Please design the panel that closes the rear of a robot's base and carries all its connections.

Heights are from the base's underside, widths from its middle. The opening is 168 wide and runs from 18 to 88 high. Round it is a 7.5 mm wide recess with a foam seal that stands 2 mm proud. Six M5 threads lie at ±99, at heights of 16, 56 and 96. The cast face is about 235 wide and 118 high.

The panel holds:
- a power connector: cut-out 65 x 35, four M4 screws at 83 x 32, flange 93 x 43
- a signal socket, M20
- an air union, M12
- a push button, M16
- a rotary selector, M12
- inside, a tray on two M4 screws at ±36, height 36

Everything must come out through the opening as one unit. Expect tugs on the plugs and coolant splash (IP54). Yearly need: 1,500.

I make it a flat sheet, 212 x 97 and 4 mm thick. It overlaps the seal's recess on all four sides, so the six screws pull it down on metal and the foam is squeezed by a set amount.

The thickness comes from the threads. Four millimetres give an M4 screw more than five turns, so the power connector and the tray need no loose nuts inside the base.

Every connector and its nut lies within the opening, or the assembled panel wouldn't come out. The power connector takes the upper left, with the selector below it. The signal socket, air union and button share the right. The holes for the four round fittings are 0.2 mm over their threads.

All openings are laser-cut in the same pass as the outline, which leaves only six M4 holes to tap. Mild steel is enough for tugs on the plugs, and zinc plating protects it from splash.

The part in FreeCAD (millimetres):

```python
"""Connector plate."""

import FreeCAD as App
import Part
from FreeCAD import Vector


def oblong(x0, x1, y0, y1, r, z0, z1):
    """A block with its upright edges rounded."""
    block = Part.makeBox(x1 - x0, y1 - y0, z1 - z0, Vector(x0, y0, z0))
    upright = [e for e in block.Edges if e.BoundBox.ZLength > (z1 - z0) / 2]
    return block.makeFillet(r, upright)


CLEAR = {3: 3.4, 4: 4.5, 5: 5.5, 6: 6.6, 8: 9, 10: 11, 12: 13.5, 16: 18}
PANEL = (-106, 106, 7, 104, 6)
PANEL_T, PANEL_BOLTS = 4, [(y, z) for y in (-99, 99) for z in (16, 56, 96)]
POWER_AT, SIGNAL_AT, AIR_AT, BUTTON_AT, SELECTOR_AT = (-34, 64), (33, 68), (66, 76), (66, 50), (-69, 30)
POWER_SIZE = (65, 35)
POWER_PITCH = (83, 32)
POWER_BOLTS = [(POWER_AT[0] + i * POWER_PITCH[0] / 2, POWER_AT[1] + j * POWER_PITCH[1] / 2) for i in (-1, 1) for j in (-1, 1)]
PANEL_HOLES = [(SIGNAL_AT, 20.2), (AIR_AT, 12.2), (BUTTON_AT, 16.2), (SELECTOR_AT, 12.2)]
TRAY_BOLTS = [(-36, 36), (36, 36)]

PANEL_CUTS = [(bolt, 4) for bolt in POWER_BOLTS + TRAY_BOLTS]  # tapped through

plate = oblong(*PANEL, 0, PANEL_T)

tools = [
    oblong(
        POWER_AT[0] - POWER_SIZE[0] / 2, POWER_AT[0] + POWER_SIZE[0] / 2,
        POWER_AT[1] - POWER_SIZE[1] / 2, POWER_AT[1] + POWER_SIZE[1] / 2,
        2, -1, PANEL_T + 1,
    )
]
for (x, y), d in PANEL_HOLES + [(bolt, CLEAR[5]) for bolt in PANEL_BOLTS] + PANEL_CUTS:
    tools.append(Part.makeCylinder(d / 2, PANEL_T + 2, Vector(x, y, -1)))

result = plate.cut(tools)
Part.show(result)
```
